This arm presses one pad on a bicycle rim and turns on a frame stud. Datum: pivot axis; x away from the wheel, y back from the hub's front face, z up.

- A bush, 10.04 mm outside, presses in from behind; its shoulder stops at y = 10.6.
- A spring coil, 16.6 mm across, surrounds it from y = 10.8 to 17.2. Its 2 mm leg rises at y = 11.8 and pushes the arm outward at x = 6.3, z = 78.
- The pad's 6 mm post, at y = 19.3, adjusts from z = 21 to 37, clamped between 12.8 mm washers. The inner washer seats at x = -9; the braking face is at x = -30.
- A 1.5 mm cable crosses at z = 113.3, y = 2.6, under a 1.5 mm thick, 11 mm washer with a flat 5.5 mm above its centre. An M6 bolt at z = 109 holds it.

Cable pull is 200 N; the pad returns up to 1,080 N, with 540 N of drag either way along y. Rain and salt. 300,000 a year.

The arm needs strength in an open, bowed shape, at a volume that pays for dies: 6061-T6, closed-die forged with 3° draft, then milled where things fit, and painted.

The beam's worst section, near z = 69, is about 10 × 5.5 mm: 200 × 44 / 92 ≈ 96 MPa, against 240 MPa yield. The pad plate is 6 mm thick and 38 mm high, and runs down into the hub. With drag toward the frame its joint to the beam sees (1,080 × 11.2 + 540 × 26.8) / 206 ≈ 129 MPa nominal. The root will peak well above that, so it gets a 1.5 mm radius and must be tested.

The slot is 7 mm wide and 22 mm long, for 16 mm of post travel. An 18 mm recess takes the coil, a channel frees its leg, and a notched peg catches it.

On top, the cable lies in a 0.6 mm deep groove. A 0.5 mm heel below the bolt keeps the washer level, and a lip above stops it turning.

The part in CadQuery (millimetres):

```python
"""Right arm."""

import cadquery as cq
from math import atan, degrees, radians, sqrt, tan

M6 = 6
ARM_L, DRAFT, STOCK = 110, tan(radians(3)), 1.1
PARTING = ((50, 9), (100, 4.5))  # z, y: the dies' parting is level below and above, and slopes between
HUB_R, HUB_FACE_R, HUB_L, HUB_BORE = 10.8, 7.3, 14.5, 10
RIDGE_BOW, OUTER_BOW = (3.9, 66, 178), (11.6, 53, 240)  # furthest x, its z, radius
RIDGE_Y, BAND_Y, BACK_Y = (4, 0.4), (6.6, 1.3), (12.2, 6.7)  # at the pivot and at the top
WEB = [(4.5, -7.9, 7.4), (10.5, -8.4, 7.4), (18, -9.3, 7.3), (25, -9.6, 7.2), (32, -9.6, 7.1), (38, -9.6, 7), (43, -9.5, 7),
       (45.5, -8.3, 6.9), (47.5, -6, 6.8), (50, -3.8, 6.6), (53, -2.1, 6.2), (57, -0.8, 5.5), (62, 0.3, 4.7), (69, 1, 4),
       (76, 1.2, 3.5), (84, 0.8, 3), (92, -0.2, 2.4), (100, -1.6, 1.9), (109, -3.5, 1.5)]  # z, inner edge x, its y
SHOULDER = [(-3, 7.5), (10.9, 17.2), (10.5, -1), (3, -3)]
SHOULDER_Y = (3.8, 11.6)
PLATE_X, PLATE_Z, PLATE_Y, PLATE_FRONT, PLATE_R = (-9, -3), (9.5, 47.5), (11.3, 26.6), 8.5, 8
GUSSET_X, GUSSET_Z = (-9.4, -2), (2, 16)  # carries the pad plate down into the hub
POST_Y = 19.3
POST_TRAVEL = (21, 37)
SLOT_W = 7
SLOT_Z = POST_TRAVEL[0] + (SLOT_W - M6) / 2, POST_TRAVEL[1] - (SLOT_W - M6) / 2
CUTTER, CUT_TOP, ROOT_R, SPOT_R = 8, 52, 1.5, 12  # a bull-nosed cutter leaves the roots round
PLATE_CUTS = (PLATE_X[0], -1, 5.2, 7.5), (PLATE_X[1], 1, PLATE_Y[0], 4)  # face, its side, floor y, lowest z of the cutter
PEG_X, PEG_Z, PEG_R, PEG_Y = 7.4, 78, 2.8, 16.5
NOTCH_X, NOTCH_W = 6.3, 3  # seat of the spring's long leg
RECESS_R, RECESS_Y, CHANNEL_X, CHANNEL_Z = 9, 10.6, 5.7, (4, 34)  # for the coil and the long leg
HEAD_R, HEAD_RISE, HEAD_Y = 5.9, 2.8, (0.2, 11.2)
ANCHOR_Z, SEAT_Y, SEAT_Z, SEAT_D, LIP_Z = 109, 2.2, 108.5, 12.2, 114.7
CABLE_Z, GROOVE_D, GROOVE_DEEP = ANCHOR_Z + 4.3, 2, 0.6  # the cable stands proud of its groove
HEEL_Z, HEEL_H = ANCHOR_Z - 3.3, 0.5  # props the clamp washer level with the flattened cable
BED_Y = SEAT_Y + HEEL_H
WIRE = 2
COIL_R = 7.3
COIL_PITCH = 2.25
SCREW_TILT = 20
SCREW_Y = 16.2
SCREW_TIP = COIL_R + WIRE / 2
LEG_LEAN = degrees(atan((SCREW_TIP - NOTCH_X) / (PEG_Z - PEG_R)))
COIL_ANGLE = 2 * 360 + LEG_LEAN - SCREW_TILT
LEG_Y = SCREW_Y - COIL_PITCH * COIL_ANGLE / 360


def rounded(plane, corners):
    """The outline through corners (x, y) or (x, y, blend); a blend rounds that corner over its length."""
    points = [cq.Vector(*c[:2]) for c in corners]
    ends = [[p + (q - p).normalized() * min(sum(c[2:]), 0.45 * (q - p).Length) for q in (points[k - 1], points[(k + 1) % len(points)])]
            for k, (p, c) in enumerate(zip(points, corners))]
    outline = plane.moveTo(ends[-1][1].x, ends[-1][1].y)
    for before, after in ends:
        outline = outline.lineTo(before.x, before.y)
        if before != after:
            outline = outline.tangentArcPoint((after.x, after.y), relative=False)
    return outline.close()


def spin_outline(corners):
    """Revolves corners (radius, length, blend) about the y axis."""
    return rounded(cq.Workplane("XY"), corners).revolve(360, (0, 0, 0), (0, 1, 0))


def across(y):
    """The sketch plane at depth y, with the arm's x and z; its normal points to the front."""
    return cq.Workplane("XZ", origin=(0, y, 0))


def parting_y(z):
    (z0, y0), (z1, y1) = PARTING
    return y0 + (y1 - y0) * min(max((z - z0) / (z1 - z0), 0), 1)


def beam_section(z, inner, web_y):
    """Ridge, front band, outer flank, back, and the web that runs in to the pad plate."""
    ridge, outer = (x - r + sqrt(r**2 - (z - at) ** 2) for x, at, r in (RIDGE_BOW, OUTER_BOW))
    ridge_y, band_y, back_y = (low + (top - low) * z / ARM_L for low, top in (RIDGE_Y, BAND_Y, BACK_Y))
    mid, lean = parting_y(z), 2 * DRAFT
    rise, run = web_y - ridge_y, ridge - inner
    foot = (ridge - 1.6 * rise * run / (1.6 * rise + run), web_y - 0.5 * rise**2 / (rise + run))
    return [(ridge, ridge_y, 0.6), (outer - lean * (mid - band_y), band_y, 0.7), (outer, mid, 0),
            (outer - lean * (back_y - mid), back_y, 1), (inner + lean * (back_y - mid), back_y, 1), (inner, mid, 0),
            (inner + lean * (mid - web_y), web_y, 1.2), (*foot, 3)]


def cable_head():
    """The right arm's oblong head: the anchor bolt in its lower end, the cable's lip on the upper."""
    mid = parting_y(ARM_L)
    front, back = (
        across(mid).center(0, ANCHOR_Z + HEAD_RISE / 2).slot2D(HEAD_RISE + 2 * HEAD_R, 2 * HEAD_R, 90).extrude(mid - y, taper=3)
        for y in HEAD_Y
    )
    return front.union(back).faces("<Y").edges().fillet(1.5).faces(">Y").edges().fillet(1.2)


def pad_plate():
    """The plate behind the web, as forged: a round rim, stock on both faces and a blend at its root."""
    (low, high), (inner, outer), front, back = PLATE_Z, PLATE_X, PLATE_FRONT, PLATE_Y[1]
    lean = DRAFT * (back - front)
    sides = (
        cq.Workplane("XY")
        .polyline([(outer + STOCK + lean, front), (outer + STOCK, back + 1), (inner - STOCK, back + 1), (inner - STOCK - lean, front)])
        .close()
        .extrude(ARM_L)
    )
    plate = (
        cq.Workplane("YZ")
        .polyline([(front, low), (back, low + lean / 2), (back, high - lean / 2), (front, high)])
        .close()
        .extrude(2 * HUB_R, both=True)
        .edges("|X").edges(">Y").fillet(PLATE_R)
        .intersect(sides)
        .edges("not (|X or <Y)").fillet(3)
    )
    root = rounded(
        cq.Workplane("XY", origin=(0, 0, GUSSET_Z[1] - 1)),
        [(outer, parting_y(0)), (outer + 6, parting_y(0)), (outer + 2.4, PLATE_Y[0] + 0.4, 1.5), (outer, PLATE_Y[0] + 5)],
    ).extrude(high - GUSSET_Z[1] - 2)
    return plate.union(root)


def milled(y, x, z, width):
    """What a bull-nosed cutter takes from the back, down to y: a round pocket, or a track from one z to another."""
    travel = z[1] - z[0]
    floor = across(y).center(x, sum(z) / 2)
    floor = floor.slot2D(travel + width, width, 90) if travel else floor.circle(width / 2)
    return floor.extrude(-PLATE_Y[1]).faces("<Y").edges().fillet(ROOT_R)


def arm_forging():
    """An arm as it leaves the trim die."""
    mid = parting_y(0)
    beam = cq.Solid.makeLoft(
        [rounded(cq.Workplane("XY", origin=(0, 0, z)), beam_section(z, inner, web_y)).val() for z, inner, web_y in WEB]
    )
    shoulder = cq.Solid.makeLoft(
        [
            rounded(across(y), [(x - inset, z - drop * (z > HUB_R), 2.2) for x, z in SHOULDER]).val()
            for y, inset, drop in ((SHOULDER_Y[0], 1, 3.5), (SHOULDER_Y[0] + 1, 0.3, 1.8), (SHOULDER_Y[0] + 2.5, 0.15, 0.3),
                                   (mid, 0, 0), (SHOULDER_Y[1], 0.3, 0.4))
        ],
        True,
    )
    hub = spin_outline([(0, -STOCK), (HUB_FACE_R - 0.8, -STOCK, 0.8), (HUB_FACE_R + 1.2, 1.2, 1.5), (HUB_R - 0.5, 5.5, 2), (HUB_R, mid),
                        (HUB_R - 0.25, HUB_L + STOCK, 0.7), (0, HUB_L + STOCK)])
    gusset = rounded(
        across(PLATE_FRONT - 0.5),
        [(GUSSET_X[0], GUSSET_Z[0], 2), (GUSSET_X[1], GUSSET_Z[0], 2), (GUSSET_X[1], GUSSET_Z[1], 2), (GUSSET_X[0], GUSSET_Z[1], 2)],
    ).extrude(PLATE_FRONT - HUB_L - STOCK, taper=3)
    peg = spin_outline([(0, parting_y(PEG_Z) - 1), (PEG_R, parting_y(PEG_Z)), (PEG_R - 0.45, PEG_Y, 1.8), (0, PEG_Y)])
    return (
        cq.Workplane(obj=beam)
        .union(cq.Workplane(obj=shoulder))
        .union(hub)
        .union(pad_plate())
        .union(gusset)
        .union(peg.translate((PEG_X, 0, PEG_Z)))
        .union(cable_head())
    )


arm = (
    arm_forging()
    .cut(across(0).circle(SPOT_R).extrude(2 * STOCK))
    .cut(across(0).circle(HUB_BORE / 2).extrude(-HUB_L))
    .cut(milled(HUB_L, 0, (0, 0), 2 * SPOT_R))
    .cut(milled(RECESS_Y, 0, (0, 0), 2 * RECESS_R))
    .cut(milled(RECESS_Y, CHANNEL_X, CHANNEL_Z, CUTTER))
)
for x, way, y, z in PLATE_CUTS:
    arm = arm.cut(milled(y, x + way * CUTTER / 2, (z, CUT_TOP), CUTTER))

post_slot = (
    cq.Workplane("YZ", origin=(PLATE_X[0], 0, 0))
    .center(POST_Y, sum(SLOT_Z) / 2)
    .slot2D(SLOT_Z[1] - SLOT_Z[0] + SLOT_W, SLOT_W, 90)
    .extrude(PLATE_X[1] - PLATE_X[0])
)
notch = cq.Workplane("XY").box(PEG_R, NOTCH_W, 3 * PEG_R).translate((NOTCH_X - PEG_R / 2, LEG_Y, PEG_Z))
seat = across(SEAT_Y).center(0, SEAT_Z).circle(SEAT_D / 2).extrude(SEAT_Y)
bed = across(BED_Y).center(0, (HEEL_Z + LIP_Z) / 2).rect(2 * HUB_R, LIP_Z - HEEL_Z).extrude(BED_Y)
groove = (
    cq.Workplane("YZ")
    .center(BED_Y + GROOVE_DEEP - GROOVE_D, CABLE_Z)
    .slot2D(2 * GROOVE_D, GROOVE_D)
    .extrude(HEAD_R, both=True)
)
anchor_hole = across(0).center(0, ANCHOR_Z).circle(M6 / 2).extrude(HUB_L, both=True)

result = arm.cut(post_slot).cut(notch).cut(seat).cut(bed).cut(groove).cut(anchor_hole)
```
